The back frame of a wearable hoist needs a hip belt that keeps it close to the wearer's pelvis.

Datum: hip axis, trunk upright. Behind her stands a flat plate, 90 mm wide, its face 180 mm behind the axis. It has four M5 nuts at 31 mm to each side, 30 and 66 mm above the axis, and the screws come with 15 mm washers. In front, a 50 mm webbing band with a buckle closes the belt. It is centred 10 mm below the axis and is sewn on. Over the belt she measures about 352 mm across and 256 mm from front to back.

She must be able to squat, hips bent to 90°. We estimate 200 N of pull on the plate as she steadies a load. It has to come off for washing. 50 a year.

A belt that is washed and worn all shift should be cloth, so it is cut flat from 5 mm thick fabric and shaped to the body. At 50 a year that takes no mould.

The height follows the job. Behind, it is 105 mm, enough to cover both rows of nuts. Round the sides it tapers to 50 mm in front, as wide as the webbing. The squat sets the height of the front: with her hips at 90°, a thigh about 140 mm thick reaches 70 mm above the axis. So the front is centred 100 mm above the axis, which puts its lower edge at 75 mm, 5 mm clear of the thigh, and the sides rise to meet it. Centred 10 mm below the axis, where the brief has the webbing, that edge would be 105 mm too low, and the belt would be caught in the groin. The webbing and its buckle must therefore go up too: we ask their designer to raise them by 110 mm, onto the middle of the front. The steps in the outline are long curves, so that they don't dig in.

The two ends stop about 200 mm apart at the front. The webbing bridges that gap, so one size closes on different waists.

Four 5.5 mm holes match the nuts. The 200 N spreads over four washers, 50 N each, and four screws free the belt for the wash.

The model, in CadQuery:

```python
"""Belt."""

import math
import cadquery as cq

BOTH = (-1, 1)
CLEAR = {3: 3.4, 4: 4.5, 5: 5.5, 6: 6.6, 8: 8.4}
SPINE_D = 25.4
SPINE_FRONT = 186
CRUSH_L = 27
SPINE_BACK = SPINE_FRONT + SPINE_D
HARNESS_T = 4.76
HARNESS_PLATE_X = SPINE_BACK - CRUSH_L - HARNESS_T
BELT_SCREWS = [(s * 31, z) for s in BOTH for z in (30, 66)]
BELT_T = 5
BELT_FRONT = -76
BELT_HALF = 176


def turned(point, angle):
    a = math.radians(angle)
    return point[0] * math.cos(a) - point[1] * math.sin(a), point[0] * math.sin(a) + point[1] * math.cos(a)


BELT_RADII = (125, 120)

# The belt's middle line: rounded front, straight side, rounded back
front_r, back_r = (r - BELT_T / 2 for r in BELT_RADII)
front_x, front_y = BELT_FRONT + BELT_RADII[0], BELT_HALF - BELT_RADII[0]
side_y = BELT_HALF - BELT_T / 2
back_x = HARNESS_PLATE_X - BELT_T / 2
(end_x, end_y), (arc_x, arc_y) = (
    (front_x + x, front_y + y) for x, y in (turned((-front_r, run), -25) for run in (-5, 0))
)

# The front lies above the thighs in a squat
keep = (
    cq.Workplane("XZ")
    .polyline([(-100, 75), (30, 75), (120, -5), (200, -5), (200, 100), (150, 100), (30, 125), (-100, 125)])
    .close()
    .extrude(200, both=True)
    .edges("|Y")
    .edges(cq.selectors.BoxSelector((0, -300, -50), (160, 300, 200)))
    .fillet(80)
)

trunk = (
    cq.Workplane("XY", origin=(0, 0, -10))
    .moveTo(end_x, end_y)
    .lineTo(arc_x, arc_y)
    .tangentArcPoint((front_x, side_y), relative=False)
    .lineTo(back_x - back_r, side_y)
    .tangentArcPoint((back_x, side_y - back_r), relative=False)
    .lineTo(back_x, back_r - side_y)
    .tangentArcPoint((back_x - back_r, -side_y), relative=False)
    .lineTo(front_x, -side_y)
    .tangentArcPoint((arc_x, -arc_y), relative=False)
    .lineTo(end_x, -end_y)
    .close()
    .extrude(140)
    .intersect(keep, clean=False)
)

# Cloth wrapped round the trunk, open at the front, with its edges cut square
panels = trunk.faces("not <X").filter(lambda f: abs(f.normalAt().z) < 1e-6)
belt = cq.Workplane("XY")
for panel in panels.vals():
    for side in BOTH:
        belt = belt.union(panel.thicken(side * BELT_T / 2))

screws = (
    cq.Workplane("YZ", origin=(HARNESS_PLATE_X, 0, 0))
    .pushPoints(BELT_SCREWS)
    .circle(CLEAR[5] / 2)
    .extrude(-BELT_T)
)

result = belt.cut(screws)
```
